200 a year are needed of a small arm that reaches into a moving artificial eye from behind and holds its upright pin.

Datum: the eye's centre, in mm.

- The eye is a 30 mm ball that turns 30° each way on a 3 mm pin. The pin is fixed in this arm. The ball's back is cut off flat, 7 behind the centre.
- Inside the ball there is room from 5.4 below the centre up to the centre: 7 across at the pin, widening to the rear by 33° on each side.
- The arm is fixed to a bar whose underside is 5.2 below the centre. The bar reaches from 15.5 to 22.5 back, with pilots for two 2.2 mm screws 19 back and 3.4 to each side.
- The eye must be adjustable sideways by 0.3 in its socket.
- The pin is pushed sideways with 5 N in running. If a finger holds the eye, this rises to 32 N until the drive is cut.
- Use is indoors.

The eye swings round the arm, so the arm must stay slim: 5 x 5 mm, with a 6.2 mm boss at the pin. It leaves 0.2 mm above and below in the ball. I print it in PA12 powder with the pin's seat upright, and ream the seat to 2.92 mm, so that it grips the pin.

A foot 2 mm thick goes under the bar. Its holes are 2.8 mm for 2.2 mm screws, which gives the 0.3 mm of sideways adjustment each way.

Arm and foot overlap on 5 x 4.8 mm, and this is the weakest place. In running, 5 N at 12.9 mm twists it to about 3 MPa of shear. At 32 N it sees about 17 MPa, and PA12 bears some 28 MPa in shear. The full 32 N comes before the drive is cut, so an early cut wouldn't save a weaker arm. That is why the foot's front edge reaches forward to 10.5 mm behind the eye's centre. If it started at 12 mm, the overlap would be only 5 x 3.3 mm, and 32 N at 13.6 mm would twist it to about 35 MPa: the arm would fail when the eye is held. The foot still clears the back of the turned eye by 0.8 mm. That the drive is cut must still be tested.

The model, in FreeCAD:

```python
"""Eye gimbal. The arm that reaches into an eyeball and carries its upright pin.

The eye's centre lies at (0, -80, 0); +y points to the back and +z up.
"""

import math

import FreeCAD as App
import Part
from FreeCAD import Vector

EYE_Y = -80
DOWN = Vector(0, 0, -1)
PIN_SEAT = 2.92


def peg(d, at, way, length):
    return Part.makeCylinder(d / 2, length, Vector(*at), way)


def upright(points, z0, z1):
    corners = [Vector(x, y, z0) for x, y in points]
    face = Part.Face(Part.makePolygon(corners + corners[:1]))
    return face.extrude(Vector(0, 0, z1 - z0))


def mirrored(points):
    return [*points, *((-a, b) for a, b in reversed(points) if a)]


CRADLE_TOP = -0.2
CRADLE_UNDER = -5.2
CRADLE_BAR, GIMBAL_SCREWS, GIMBAL_FOOT = (-64.5, -57.5), [(3.4, -61), (-3.4, -61)], 2

front, rear = CRADLE_BAR

# the arm, with a round end about the pin
arm_half, end_radius = 2.5, 3.1
neck_y = EYE_Y + math.sqrt(end_radius**2 - arm_half**2)
neck_right = Vector(arm_half, neck_y, CRADLE_UNDER)
neck_left = Vector(-arm_half, neck_y, CRADLE_UNDER)
back_right = Vector(arm_half, front - 0.2, CRADLE_UNDER)
back_left = Vector(-arm_half, front - 0.2, CRADLE_UNDER)
tip = Vector(0, EYE_Y - end_radius, CRADLE_UNDER)
arm_wire = Part.Wire([
    Part.Arc(neck_left, tip, neck_right).toShape(),
    Part.LineSegment(neck_right, back_right).toShape(),
    Part.LineSegment(back_right, back_left).toShape(),
    Part.LineSegment(back_left, neck_left).toShape(),
])
arm = Part.Face(arm_wire).extrude(Vector(0, 0, CRADLE_TOP - CRADLE_UNDER))

foot = upright(mirrored([(2.5, front - 5), (6, front), (6, rear)]), CRADLE_UNDER - GIMBAL_FOOT, CRADLE_UNDER)  # far enough under the arm to bear a held eye
p = arm.fuse(foot).removeSplitter()
p = p.cut([peg(PIN_SEAT, (0, EYE_Y, 0), DOWN, 9), *(peg(2.8, (*at, 0), DOWN, 9) for at in GIMBAL_SCREWS)])  # with play, to centre the eye in its lid

result = p.removeSplitter()
Part.show(result)
```
